- Closes the back of a servo motor. It carries the brake with the rear bearing in it, the resolver and the connectors.
- Datum: front joint face, rearward positive, on the axis.
- Stator housing: 161 mm bore, free for 10.3 mm in front of the datum, where a dust shield ends, sealed. Four M8 screws at (-44.5, 79.5) mm and its quarter turns, a 4 mm dowel at (44.5, 79.5).
- Brake: 146 mm across, its back at 12 mm, with a 66 mm spigot 5 mm long and four M6 screws on a 65 mm radius, at 45° and its quarter turns.
- Resolver: 52 mm body, 56 mm rim from 39 to 42 mm. A clamp ring with three M4 screws on a 32 mm radius must nip the rim.
- Cover at 52 mm, with four M5 screws at (44.5, 79.5) and its quarter turns.
- Connector brackets: M4 screws at (±47.5, -1) and (±63.5, -1), seats at 19 mm.
- Leads: a 12.2 mm duct at (0, -68), brake leads at (-24, -42) in a snap-in grommet for a 12 mm hole in a 3 mm panel, M5 earth screw at (26, -45).
- Cable gland on the top side, centred at 27.5 mm: opening 54 x 20 mm, M4 screws 18 mm either side along the axis, no leak through them.
- Loads: 1,790 N from the bearing, 32 N m from the brake.
- Coolant outside; 3,000 a year.

A chamber, a central boss and screw pads in one piece call for a casting. At 62 mm deep and 3,000 a year, A356 in a gravity die suits it. The outside has 0.7° of draft and the chamber 2°, with walls of about 6.5 mm at the rim.

The seats for the brake and the resolver are turned on the casting, so both run true to the spigot. The boss ends at 41.8 mm, 0.2 mm below the resolver's rim, so the clamp ring bears on the rim first. The spigot has a groove 1.5 mm deep for a 2 mm O-ring.

The M8 screws hold 9 mm lugs. Behind each lug the rib is cut away, so a key goes straight in. The gland's face is milled flat. A rib behind its rear screw brings the metal there to 11 mm, so the 8.5 mm drilling stays blind and cannot leak.

The model, in FreeCAD:

```python
"""Rear housing. z runs rearward from the motor's mounting face, so the datum, the front joint face, lies at z = 157; the top side is +y."""

import math
import FreeCAD as App
import Part
from FreeCAD import Vector

FLATS = 174
HALF = FLATS / 2
RIB_SPAN, RIB_R = 104, 6
BARREL_R, ROOT_R = 86, 3
RIB_SCREW = (44.5, 79.5)
RELIEF = (36.5, 72.5)  # corner of the key room where a rib is cut away
RELIEF_R, RELIEF_EDGE_R = 7, 2.3
Z_REAR = 157
Z_LUG = 166
Z_COVER = 209
LEAD_IN, EDGE_BREAK = 0.5, 0.3
REAR_SPIGOT_D = 161
REAR_SPIGOT_L = 10
SPIGOT_PLAY = 0.03
GROOVE_DEPTH = 1.5
GROOVE_W = 3
GROOVE_LAND = 1.5
DOWEL_HOLE = 4.2
DOWEL_DEPTH = 7
CLEARANCE = {4: 4.5, 5: 5.5, 6: 6.6, 8: 9}
TAP_DRILL = {4: 3.3, 5: 4.2, 6: 5, 8: 6.8}
LEAD_WAY_AT = (0, -68)
DUCT_HOLE = 13
DUCT_LEAD_IN = 0.7
Z_BULKHEAD = 169
BRAKE_SPIGOT_D = 66
BRAKE_SPIGOT_L = 5
BRAKE_CIRCLE_R = 65
BRAKE_LEAD_AT = (-24, -42)
REAR_DRAFT, CHAMBER_DRAFT, WALL, CAST_FILLET = 0.7, 2, 6.5, 2
REAR_INSET = (Z_COVER - Z_REAR) * math.tan(math.radians(REAR_DRAFT))
PORT_FACE, PORT_FACE_W, PORT_EDGE_W = 86.2, 72, 68  # the chamfers on its two ends stop short of its steps
Z_PORT, PORT, PORT_SCREW, PORT_CUT = 184.5, (54, 20), 18, 13  # the cable gland's opening and the distance of its screws
PORT_TAP, PORT_DRILL, PORT_RIB_W, PORT_WALL = 6, 8.5, 10, 11  # blind holes for the gland's screws, and the rib behind the rear one
BRAKE_ROOM_D, Z_FLOOR, Z_PAD, PAD_D = 151, 174, 176, 13
GROMMET = dict(hole=12, panel=3, bore=9, rim=15, lip=1.8)
EARTH_AT = (26, -45)
RESOLVER_D = 52
RESOLVER_RIM_D = 56
RESOLVER_RIM_T = 3
Z_CLAMP = 199
CLAMP_NIP = 0.2
BOSS_D = 73
CLAMP_CIRCLE_R = 32
CLAMP_ANGLES = (90, 210, 330)
CLAMP_TAP = 12
BRACKET_X = 55.5
BRACKET_Y = -17
BRACKET_SCREW = (8, 16)
LID_TAP = 12


def turn(point, angle):
    """The point (x, y), turned about the axis."""
    c, s = math.cos(math.radians(angle)), math.sin(math.radians(angle))
    return (point[0] * c - point[1] * s, point[0] * s + point[1] * c)


QUARTERS = (0, 90, 180, 270)
TIE_SCREWS = [turn((-RIB_SCREW[0], RIB_SCREW[1]), a) for a in QUARTERS]
LID_SCREWS = [turn(RIB_SCREW, a) for a in QUARTERS]
DOWEL_AT = LID_SCREWS[0]
BRAKE_SCREWS = [turn((BRAKE_CIRCLE_R, 0), a + 45) for a in QUARTERS]
CLAMP_SCREWS = [turn((CLAMP_CIRCLE_R, 0), a) for a in CLAMP_ANGLES]
BRACKET_SCREWS = [(x + side * BRACKET_SCREW[0], BRACKET_Y + BRACKET_SCREW[1]) for x in (-BRACKET_X, BRACKET_X) for side in (-1, 1)]


def slope(angle):
    return math.tan(math.radians(angle))


def chamfered(steps):
    """Turns steps (diameter, z) or (diameter, z, chamfer) into the corners of a turned contour, in the XZ plane."""
    points, corners = [Vector(s[0] / 2, 0, s[1]) for s in steps], []
    for k, (step, p) in enumerate(zip(steps, points)):
        if len(step) > 2:
            corners += [p + (q - p).normalize() * step[2] for q in (points[k - 1], points[(k + 1) % len(points)])]
        else:
            corners.append(p)
    return corners


def turned(steps):
    """A turned piece, from the steps of its half section."""
    corners = chamfered(steps)
    section = Part.Face(Part.makePolygon(corners + corners[:1]))
    return section.revolve(Vector(0, 0, 0), Vector(0, 0, 1), 360)


def bores(d, z0, z1, places):
    """Round bars from z0 to z1 at each place, to be cut out as holes."""
    return [Part.makeCylinder(d / 2, z1 - z0, Vector(x, y, z0)) for x, y in places]


def tapped(size, z, way, tap, drill, places):
    """Blind tapped holes that go in from the face at z, along way (1 or -1), with their core holes."""
    return [bar for d, depth in ((size, tap), (TAP_DRILL[size], drill)) for bar in bores(d, *sorted((z, z + way * depth)), places)]


def ring_groove(d, z0):
    """Steps of an O-ring groove in a spigot of diameter d, from z0 toward +z."""
    floor = d - 2 * GROOVE_DEPTH
    return [(d - SPIGOT_PLAY, z0), (floor, z0), (floor, z0 + GROOVE_W), (d - SPIGOT_PLAY, z0 + GROOVE_W)]


def loop(arcs, inset=0.0, z=0.0):
    """A closed wire at height z, drawn in by inset: arcs (centre, radius, start angle, end angle), joined by tangent lines."""
    curves = []
    for (x, y), r, start, end in arcs:
        r += inset if end < start else -inset  # clockwise arcs are hollow
        angles = [math.radians(a) for a in (start, (start + end) / 2, end)]
        curves.append([Vector(x + r * math.cos(a), y + r * math.sin(a), z) for a in angles])
    edges = []
    for k, points in enumerate(curves):
        last = curves[k - 1][2]
        if last.distanceToPoint(points[0]) > 1e-4:
            edges.append(Part.makeLine(last, points[0]))
        edges.append(Part.Arc(*points).toShape())
    return Part.Wire(edges)


def all_round(arcs):
    """The arcs of one quarter, repeated in all four."""
    return [(turn(centre, a), r, start + a, end + a) for a in QUARTERS for centre, r, start, end in arcs]


def outline(inset, relieved, z):
    """The body's section at height z, drawn in by inset; relieved cuts away the ribs of the tie screws."""
    side = RIB_SPAN / 2
    angle = math.degrees(math.asin((side + ROOT_R) / (BARREL_R + ROOT_R)))
    root = turn((BARREL_R + ROOT_R, 0), angle)
    rib = (HALF - RIB_R, side - RIB_R)
    if relieved:
        arcs = [((HALF - RELIEF_EDGE_R, RELIEF[0] - RELIEF_EDGE_R), RELIEF_EDGE_R, 0, 90),
                ((RELIEF[1] + RELIEF_R, RELIEF[0] + RELIEF_R), RELIEF_R, 270, 180),
                ((RELIEF[1] - RELIEF_EDGE_R, side - RELIEF_EDGE_R), RELIEF_EDGE_R, 0, 90)]
    else:
        arcs = [(rib, RIB_R, 0, 90)]
    arcs += [(root, ROOT_R, 270, 180 + angle),
             ((0, 0), BARREL_R, angle, 90 - angle),
             (root[::-1], ROOT_R, 270 - angle, 180),
             (rib[::-1], RIB_R, 0, 90)]
    return loop(all_round(arcs), inset, z)


def chamber_outline(inset, z):
    """The section of the connection chamber at height z, drawn in by inset from its mouth, which follows the outside one wall in."""
    depth = REAR_INSET + WALL
    r = 5
    sx, sy = screw = RIB_SCREW[::-1]
    hollow = RELIEF_R + 0.5 + depth
    reach = hollow + r
    # corner between the flat and the hollow round the screw
    a = math.acos((sx - (HALF - depth - r)) / reach)
    flat_corner = (sx - reach * math.cos(a), sy - reach * math.sin(a))
    a = math.degrees(a)
    # corner between that hollow and the barrel
    near, far = BARREL_R - depth - r, math.hypot(sx, sy)
    b = math.degrees(math.atan2(sy, sx) + math.acos((near ** 2 + far ** 2 - reach ** 2) / (2 * near * far)))
    barrel_corner = turn((near, 0), b)
    c = math.degrees(math.atan2(sy - barrel_corner[1], sx - barrel_corner[0]))
    arcs = [(flat_corner, r, 0, a), (screw, hollow, 180 + a, 180 + c), (barrel_corner, r, c, b)]
    mirrored = [(centre[::-1], radius, 90 - end, 90 - start) for centre, radius, start, end in reversed(arcs)]
    return loop(all_round(arcs + [((0, 0), BARREL_R - depth, b, 90 - b)] + mirrored), inset, z)


Z_REAR_SPIGOT = Z_REAR - REAR_SPIGOT_L
Z_REAR_GROOVE = Z_REAR - GROOVE_LAND - GROOVE_W
Z_BOSS = Z_CLAMP - CLAMP_NIP
Z_RIM = Z_CLAMP - RESOLVER_RIM_T
REAR_SPIGOT_STEPS = [(REAR_SPIGOT_D - SPIGOT_PLAY - 2, Z_REAR_SPIGOT), (REAR_SPIGOT_D - SPIGOT_PLAY, Z_REAR_SPIGOT + 1),
                     *ring_groove(REAR_SPIGOT_D, Z_REAR_GROOVE), (REAR_SPIGOT_D - SPIGOT_PLAY, Z_REAR)]
REAR_BORE_STEPS = [(BRAKE_ROOM_D + 1, Z_REAR_SPIGOT), (BRAKE_ROOM_D, Z_REAR_SPIGOT + LEAD_IN), (BRAKE_ROOM_D, Z_BULKHEAD), (BRAKE_SPIGOT_D, Z_BULKHEAD, LEAD_IN),
                   (BRAKE_SPIGOT_D, Z_BULKHEAD + BRAKE_SPIGOT_L + 0.5), (RESOLVER_D, Z_BULKHEAD + BRAKE_SPIGOT_L + 0.5)]
RIM_SEAT_STEPS = [(RESOLVER_D, Z_RIM, LEAD_IN), (RESOLVER_RIM_D + 0.4, Z_RIM), (RESOLVER_RIM_D + 0.4, Z_BOSS)]
PADS = [*BRAKE_SCREWS, *BRACKET_SCREWS, EARTH_AT]


def rim_chamfer(inset, relieved, z, way):
    """What the edge break takes off the body's section on a face at z, which looks along way (1 or -1)."""
    depth = 2 * EDGE_BREAK
    inner = z - way * depth
    waste = Part.makeCylinder(FLATS, depth, Vector(0, 0, min(z, inner)))
    core = Part.makeLoft([outline(inset - EDGE_BREAK, relieved, inner), outline(inset + EDGE_BREAK, relieved, z)], True, True)
    return waste.cut(core)


def rear_shell():
    """The rear housing's drafted outside: full ribs as far as the lugs, then cut away for the key."""
    lug_inset = (Z_LUG - Z_REAR) * slope(REAR_DRAFT)
    lugs = Part.makeLoft([outline(0, False, Z_REAR), outline(lug_inset, False, Z_LUG)], True, True)
    lugs = lugs.cut(rim_chamfer(lug_inset, False, Z_LUG, 1))
    shell = Part.makeLoft([outline(0, True, Z_REAR), outline(REAR_INSET, True, Z_COVER)], True, True)
    return lugs.fuse(shell).removeSplitter()


def chamber():
    """The connection chamber as it is cast."""
    room = Part.makeLoft([chamber_outline((Z_COVER - Z_FLOOR) * slope(CHAMBER_DRAFT), Z_FLOOR), chamber_outline(0, Z_COVER)], True, True)
    boss_h = Z_BOSS - Z_FLOOR
    room = room.cut(Part.makeCone(BOSS_D / 2 + boss_h * slope(CHAMBER_DRAFT), BOSS_D / 2, boss_h, Vector(0, 0, Z_FLOOR)))
    room = room.makeFillet(CAST_FILLET, [e for e in room.Edges if e.BoundBox.ZMax < Z_FLOOR + 0.1])
    rib_h = Z_PORT + PORT_SCREW + 4 - Z_FLOOR
    spread = rib_h * slope(CHAMBER_DRAFT)
    x, y = PORT_RIB_W / 2 + spread - 3, PORT_WALL + spread - 3
    corners = [((x, PORT_FACE + y), 3, 0, 90), ((-x, PORT_FACE + y), 3, 90, 180),
               ((-x, PORT_FACE - y), 3, 180, 270), ((x, PORT_FACE - y), 3, 270, 360)]
    rib = Part.makeLoft([loop(corners, 0, Z_FLOOR), loop(corners, spread, Z_FLOOR + rib_h)], True, True)
    room = room.cut(rib)
    pad_h = Z_PAD - Z_FLOOR
    return room.cut([Part.makeCone(PAD_D / 2 + pad_h * slope(25), PAD_D / 2, pad_h, Vector(x, y, Z_FLOOR)) for x, y in PADS])


rear = rear_shell()
rear = rear.cut([rim_chamfer(0, False, Z_REAR, -1), rim_chamfer(REAR_INSET, True, Z_COVER, 1)])
rear = rear.cut(chamber())
rear = rear.fuse(turned([(0, Z_REAR_SPIGOT), *REAR_SPIGOT_STEPS, (0, Z_REAR)])).removeSplitter()
rear = rear.cut(turned([(0, Z_REAR_SPIGOT), *REAR_BORE_STEPS, *RIM_SEAT_STEPS, (0, Z_BOSS)]))

# the milled face for the robot's cable gland, between two bevelled steps
w = PORT_FACE_W / 2
profile = [Vector(x, PORT_FACE + y, Z_REAR - 1) for x, y in ((-w, 0), (w, 0), (w + 2, 2), (-w - 2, 2), (-w, 0))]
rear = rear.cut(Part.Face(Part.makePolygon(profile)).extrude(Vector(0, 0, Z_COVER - Z_REAR + 2)))
for z in (Z_REAR, Z_COVER):
    profile = [Vector(-PORT_EDGE_W / 2, PORT_FACE + y, z + dz)
               for y, dz in ((-EDGE_BREAK, 0), (1, -EDGE_BREAK - 1), (1, EDGE_BREAK + 1), (-EDGE_BREAK, 0))]
    rear = rear.cut(Part.Face(Part.makePolygon(profile)).extrude(Vector(PORT_EDGE_W, 0, 0)))

r = PORT[1] / 2
x = PORT[0] / 2 - r
slot = Part.Face(loop([((x, 0), r, -90, 90), ((-x, 0), r, 90, 270)])).extrude(Vector(0, 0, PORT_CUT))
slot.Placement = App.Placement(Vector(0, PORT_FACE, Z_PORT), App.Rotation(Vector(1, 0, 0), 90))
rear = rear.cut(slot)
rear = rear.cut([Part.makeCylinder(d / 2, depth, Vector(0, PORT_FACE, Z_PORT + side * PORT_SCREW), Vector(0, -1, 0))
                 for side in (-1, 1) for d, depth in ((4, PORT_TAP), (TAP_DRILL[4], PORT_DRILL))])

rear = rear.cut(bores(CLEARANCE[8], Z_REAR, Z_LUG, TIE_SCREWS) + bores(DOWEL_HOLE, Z_REAR, Z_REAR + DOWEL_DEPTH, [DOWEL_AT]))
for d, places in ((CLEARANCE[6], BRAKE_SCREWS), (4, BRACKET_SCREWS), (5, [EARTH_AT]), (GROMMET["hole"], [BRAKE_LEAD_AT])):
    rear = rear.cut(bores(d, Z_BULKHEAD, Z_PAD, places))
rear = rear.cut(bores(GROMMET["rim"] + 1, Z_BULKHEAD, Z_FLOOR - GROMMET["panel"], [BRAKE_LEAD_AT]))
rear = rear.cut(bores(DUCT_HOLE, Z_BULKHEAD, Z_PAD, [LEAD_WAY_AT]))
rear = rear.cut(Part.makeCone(DUCT_HOLE / 2 + DUCT_LEAD_IN, DUCT_HOLE / 2, DUCT_LEAD_IN, Vector(*LEAD_WAY_AT, Z_BULKHEAD)))
rear = rear.cut(tapped(5, Z_COVER, -1, LID_TAP, LID_TAP + 4, LID_SCREWS))
rear = rear.cut(tapped(4, Z_BOSS, -1, CLAMP_TAP, CLAMP_TAP + 4, CLAMP_SCREWS))

result = rear.removeSplitter()
Part.show(result)
```
